The camera head of a pet robot weighs 64 g and tilts 45° upward, and this part is its backbone, joining the front visor and the camera to the two pivots. Ahead of the tilt axis, the visor ends in four 4.6 mm bosses at 53.4 mm, 26.2 mm to each side and 10.5 mm up and down, and the 32 mm square camera board has its front at 48.4 mm, with holes on a 28 mm square and a 16 mm lens holder that needs a foam light seal round it. The pivots' frame has inner faces 20.5 mm to each side and cradles 6.3 mm wide, outside which a gear and a bush with 6 mm holes, flatted to 4.6 mm, are screwed on up to 26.7 mm; the drive gives 0.09 N·m, and stops wait below it 25 mm ahead and, at full tilt, 8.5 mm behind on the right (50,000 a year). A fork for the wiring also stands on the right, out to 18 mm from the middle, with its nearest corner 13.9 mm behind the axis and 5.1 mm below it. The screws are thread-forming, 2.2 x 6.5 mm at the visor and the camera and 2.6 x 10 mm at the pivots.

Knocks on the visor end up in two thin trunnions, so the part is moulded in tough polycarbonate.

A 2 mm plate carries everything at the front. Shallow sockets in it fit over the visor's bosses and centre it, and four posts behind hold the camera board. A 22 mm collar round the lens hole seats the foam seal.

Two arms run back to the axis. They are 3.1 mm thick and 18 mm high at the plate, and 2 mm and 14 mm at the pivots, because a knock from the side bends them most at the plate. A push down on the visor bends them most over the front stops, and a push up at full tilt bends the right arm most at its pivot: there 2 mm by 14 mm of polycarbonate, at 60 MPa, yields under some 55 N on the visor's face, 69 mm ahead. Each arm ends in a 9 mm shoulder 0.3 mm from the frame, a 6 mm round part for the cradle, and flats 4.6 mm across, which take the drive's torque on the gear's side.

The right arm has a tail 12 mm behind the axis, which meets the upper stop. Left round, its tip would strike the wiring fork on the way, from about 16° of tilt and deepest at 20°: it would swing 15 mm from the axis, and the fork's corner stands at 14.8 mm, 0.2 mm too near. So the tip is cut off square 14.3 mm behind the axis; that clears the fork by 0.4 mm and keeps the spot that meets the stop, at 14.1 mm. A slide on each side of the mould forms the trunnion and its screw hole, and the plate is notched to let it pass.

The part in CadQuery (millimetres):

```python
"""Carrier."""

import math
import cadquery as cq

LEFT = (1, 0, 0)
BACK = (0, 1, 0)
FRONT = (0, -1, 0)
SIDES = (1, -1)
DRAFT, DEEP_DRAFT = 1, 0.6
SMALL_PILOT = 1.75
SMALL_CLEAR = 2.5
SMALL_BOSS = 4.6
LARGE_PILOT = 2.05
JOURNAL_D = 9
TRUNNION_D = 6
TRUNNION_FLATS = 4.6
TRUNNION_X = (20.2, 22.4, 26.7)
VISOR_HALF_W = 29.5
CARRIER_DEPTH, CARRIER_T, CARRIER_SPIGOT, CARRIER_SCREWS = 54, 2, 0.6, [(s * 26.2, z) for z in (-10.5, 10.5) for s in SIDES]
ARM_X, ARM_ROOT, ARM_HUB_R, ARM_TAIL, ARM_TAIL_R, PLATE_NOTCH = (16.6, 19.7), 9, 7, 12, 3, 11
ARM_TAIL_END = 14.3  # the tail's tip is cut off here, to swing clear of the wiring fork
CAMERA_DEPTH = 48.4
CAMERA_SIZE = 32
HOLDER_D = 16
CAMERA_SCREWS = [(s * 14, z) for z in (-14, 14) for s in SIDES]
SEAL_SIZE = (22.4, 16.2, 3)
SEAL_SEAT = 2.3


def lean(length, draft=DRAFT):
    return length * math.tan(math.radians(draft))


def boss(tip, way, d, length, draft=DRAFT):
    """A drafted round boss that points along way and is d across at its tip."""
    root = cq.Vector(tip) - cq.Vector(way) * length
    return cq.Solid.makeCone(d / 2 + lean(length, draft), d / 2, length, root, cq.Vector(way))


def bore(mouth, way, d, depth, draft):
    """A hole that runs along way and is d across at its mouth."""
    return cq.Solid.makeCone(d / 2, d / 2 - lean(depth, draft), depth, cq.Vector(mouth), cq.Vector(way))


def turned(*points):
    """A body of revolution about z through (radius, height) points."""
    return cq.Workplane("XZ").polyline(points).close().revolve(360, (0, 0, 0), (0, 1, 0))


def pilot(mouth, way, d, depth):
    """The cored hole of a thread-forming screw, with its lead-in."""
    pin = turned((0, 0), (d / 2 + 0.3, 0), (d / 2, 0.3), (d / 2 - lean(depth, DEEP_DRAFT), depth), (0, depth))
    return pin.val().moved(cq.Location(cq.Plane(mouth, normal=way)))


def fore(x, z, depth):
    """A point of the head."""
    return x, -depth, z


back, (shoulder, key, end) = CARRIER_DEPTH - CARRIER_T, TRUNNION_X
r = TRUNNION_D / 2
trunnion = (
    turned((0, key), (r, key), (r, end - 0.5), (r - 0.5, end), (0, end))
    .intersect(cq.Workplane("XY").rect(8, TRUNNION_FLATS).extrude(2 * end))
    .union(turned((0, ARM_X[0] + 1), (JOURNAL_D / 2, ARM_X[0] + 1), (JOURNAL_D / 2, shoulder), (r, shoulder), (r, key), (0, key)))
)


def plate():
    return cq.Workplane("XZ", origin=(0, -back, 0))


carrier = (
    plate().rect(2 * VISOR_HALF_W, 28).extrude(CARRIER_T).edges("|Y").fillet(3)
    .union(plate().rect(CAMERA_SIZE + 2, CAMERA_SIZE + 2).extrude(CARRIER_T).edges("|Y").fillet(3))
    .cut(plate().pushPoints(CARRIER_SCREWS).circle(SMALL_CLEAR / 2).extrude(CARRIER_T))
    .cut(plate().pushPoints([(s * (ARM_X[1] + 10), 0) for s in SIDES]).rect(20, PLATE_NOTCH).extrude(CARRIER_T))
)
for x, z in CARRIER_SCREWS:  # the visor's bosses centre the carrier
    carrier = carrier.cut(bore(fore(x, z, CARRIER_DEPTH), BACK, SMALL_BOSS + 0.2, CARRIER_SPIGOT, 5))
carrier = carrier.union(bore(fore(0, 0, CARRIER_DEPTH), FRONT, SEAL_SIZE[0] - 0.4, SEAL_SEAT, DRAFT))
carrier = carrier.cut(bore(fore(0, 0, back), FRONT, HOLDER_D + 0.5, CARRIER_T + SEAL_SEAT, DEEP_DRAFT))
for x, z in CAMERA_SCREWS:
    carrier = carrier.union(boss(fore(x, z, CAMERA_DEPTH), BACK, SMALL_BOSS, back - CAMERA_DEPTH))
    carrier = carrier.cut(pilot(fore(x, z, CAMERA_DEPTH), FRONT, SMALL_PILOT, 7))
for s in SIDES:  # the right arm has a tail, which meets the frame at full tilt
    tail, tail_r = (ARM_TAIL, ARM_TAIL_R) if s < 0 else (2, ARM_HUB_R - 1.5)
    width = (
        cq.Workplane(cq.Plane((s * sum(ARM_X) / 2, -back, 0), LEFT, BACK))
        .rect(ARM_X[1] - ARM_X[0], 30)
        .extrude(back + ARM_TAIL_END, taper=DEEP_DRAFT)
    )
    arm = (
        cq.Workplane("YZ")
        .moveTo(-back, -ARM_ROOT)
        .lineTo(0, -ARM_HUB_R)
        .lineTo(tail, -tail_r)
        .threePointArc((tail + tail_r, 0), (tail, tail_r))
        .lineTo(0, ARM_HUB_R)
        .lineTo(-back, ARM_ROOT)
        .close()
        .extrude(s * 25)
        .intersect(width)
    )
    carrier = carrier.union(arm)
    side = cq.Location(cq.Plane((0, 0, 0), (0, s, 0), (s, 0, 0)))
    carrier = carrier.union(cq.Workplane(obj=trunnion.val().moved(side)))
    carrier = carrier.cut(pilot((s * end, 0, 0), (-s, 0, 0), LARGE_PILOT + 0.1, end - ARM_X[0]))

result = carrier
```
